For a tabletop robot we need the straight member between the shoulder and elbow fittings. Each fitting has a plug 63.7 in diameter and 20 long, to be bonded in, and a shoulder 72 across that the member butts against. The shoulders are 123 apart.

Take one shoulder as datum. 3 mm pins go in from outside at 10 and 113, both on the same side, and set the two fittings' angle to each other.

Bending reaches 80 N m at peak. The tool face can be 500 mm further out, and the member should add no more than 0.3 mm of sag there. Cables run inside. Guests see it, and it gets splashed. The order is 400 a year.

Sag, not strength, is the test. A 70 x 3 mm tube in 6061-T6 has a second moment of area of 355,000 mm⁴. At 80 N m it turns by 80,000 x 123 / (69,000 x 355,000) = 0.0004 rad, or 0.2 mm at 500 mm. The stress is only 8 N/mm².

The 64 mm inside leaves 0.15 mm a side round the plugs for adhesive. The 70 mm outside stays 1 mm within the shoulders, so the tube's cut edge is covered.

Drawn tube is sawn to 123 mm and painted. Its only features are the two 3 mm holes, 10 mm from each end. They are reamed in one jig, because any error between them would twist the elbow against the shoulder. The pins sit at the middle of each plug's length.

The part in FreeCAD (millimetres):

```python
"""Upper arm tube."""

import math
import FreeCAD as App
import Part
from FreeCAD import Vector

UPPER_ARM = 266
LINK_WALL = 3
UPPER_TUBE = 70
PLUG_LENGTH = 20
LINK_PIN = 180  # angle of the flush dowels that clock a tube's two collars to each other
UPPER_COLLAR = 13

LARGE_BRANCH = 61  # length of the branch
MEDIUM_BRANCH = 56
UPPER_LENGTH = UPPER_ARM - LARGE_BRANCH - MEDIUM_BRANCH - 2 * UPPER_COLLAR


def link_holes(tube, length):
    angle = math.radians(LINK_PIN)
    outward = Vector(math.cos(angle), math.sin(angle), 0)
    start = outward * (tube / 2 - LINK_WALL - 1)
    return [Part.makeCylinder(3 / 2, LINK_WALL + 2, start + Vector(0, 0, z), outward)
            for z in (PLUG_LENGTH / 2, length - PLUG_LENGTH / 2)]


tube = UPPER_TUBE
length = UPPER_LENGTH

link = Part.makeCylinder(tube / 2, length).cut(Part.makeCylinder(tube / 2 - LINK_WALL, length))
for hole in link_holes(tube, length):
    link = link.cut(hole)

result = link
Part.show(result)
```
